A vehicle's battery sits in a sheet steel tray that slides out sideways. Each end of the tray needs a bracket that anchors the rod that holds the battery down. At one end the bracket also locks the tray to the beams below; both ends should take the same piece.

Measure from the tray's end face, its underside and its centre line. The end wall is 3 mm thick and 140 mm high. M6 lock screws drop in 24 mm out from the face, at 136 mm either side of centre, and clamp down on spacers whose tops are level with the tray's underside. The M8 rod stands 24 mm out on the centre line and pulls up with 1 kN.

You have 50 mm outward and 90 mm upward, and the bracket must pass a 368 mm wide opening with the tray. Acid mist is possible. 40 a year.

The screws need a flat ledge level with the tray's underside, and the rod's pull has to get into a thin wall without tearing it. Rolled steel angle gives both faces with no bending.

I saw S235 angle of 38.1 x 38.1 x 4.76 mm to 320 mm and weld it along the end wall. The length leaves about 21 mm of metal beyond each lock screw's hole and still passes the opening. The upright leg spreads the load over the wall.

The rod bends the ledge with 1,000 N x 19 mm = 19 N m. If 60 mm of its length works, that gives about 85 MPa.

The lock screws get plain 6.6 mm holes, and their heads clear the upright leg. The rod's hole is tapped M8, so the rod screws in at the right height and stands upright while it is welded. The hole pattern is symmetrical, so both ends of the tray take the same piece. Paint over the finished weldment protects it from acid.

The model, in CadQuery:

```python
"""Tray lug. An angle with its corner on the y axis."""

import cadquery as cq

T5 = 4.76
CLEAR = {3: 3.4, 4: 4.5, 5: 5.5, 6: 6.6, 8: 9, 10: 11, 12: 13.5}
TRAY_L = 981
BATTERY_RAIL_Y = 136
LUG, LUG_L = 38.1, 320
LUG_X = TRAY_L / 2 + 24

lug = (
    cq.Workplane("XZ")
    .polyline([(0, 0), (LUG, 0), (LUG, T5), (T5, T5), (T5, LUG), (0, LUG)])
    .close()
    .extrude(LUG_L / 2, both=True)
)
lug = (
    lug.copyWorkplane(cq.Workplane("XY", origin=(LUG_X - TRAY_L / 2, 0, T5)))
    .pushPoints([(0, BATTERY_RAIL_Y), (0, -BATTERY_RAIL_Y)])
    .hole(CLEAR[6], T5)
    .pushPoints([(0, 0)])
    .hole(8, T5)
)

result = lug
```
